- Four of these let a mower's shell slide 8 mm backward when it hits something, and hold it down on the chassis.
- Each is screwed to a flat plastic boss and runs in a slot through a 3.5 mm plastic floor that lies on that boss.
- Slots: 8.3 mm wide on the right, where they steer, and 9 mm on the left. The two at the nose are 16.1 mm long and stop the travel at both ends.
- Fixing: a 4.2 mm screw with a 12 mm washer, pulled tight.
- Loads: 17 N from the springs at rest, shared by the nose pair. Lifting the mower by its shell puts about 33 N on each of the rear pair.
- Dust, rain, no grease.
- 16,000 a year.

The screw must be tight while the floor stays free, so the bush is a spacer. Its neck is 3.8 mm long, 0.3 more than the floor, and the screw clamps bush and washer without pinching it.

The neck is 8 mm across. That leaves 0.3 mm of play in the right slots, and in the 16.1 mm slots it gives the 8 mm of travel.

A 12.4 mm flange, 1.5 mm thick, holds the floor to its boss. Centred in the wider left slot it still covers 1.7 mm on each side, enough for 33 N. The steel washer backs it almost to its edge.

Acetal slides dry on the other plastics and takes up little water. The piece is a plain moulding that parts at the flange's face, with a 4.4 mm bore for the screw. All four places use the same one.

The model, in OpenSCAD:

```openscad
// Guide bush.

$fn = 96;

GUIDE_D = 8;    // bush
GUIDE_T = 3.5;  // the floor that it slides in

GUIDE_NECK = GUIDE_T + 0.3;
GUIDE_BUSH_L = GUIDE_T + 1.8;
GUIDE_FLANGE_D = 12.4;

// A section (r, z), revolved about z.
module turned(points) {
    rotate_extrude() polygon(points);
}

turned([
    [2.2, 0],
    [GUIDE_D / 2, 0],
    [GUIDE_D / 2, GUIDE_NECK],
    [GUIDE_FLANGE_D / 2, GUIDE_NECK],
    [GUIDE_FLANGE_D / 2, GUIDE_BUSH_L],
    [2.2, GUIDE_BUSH_L]
]);
```
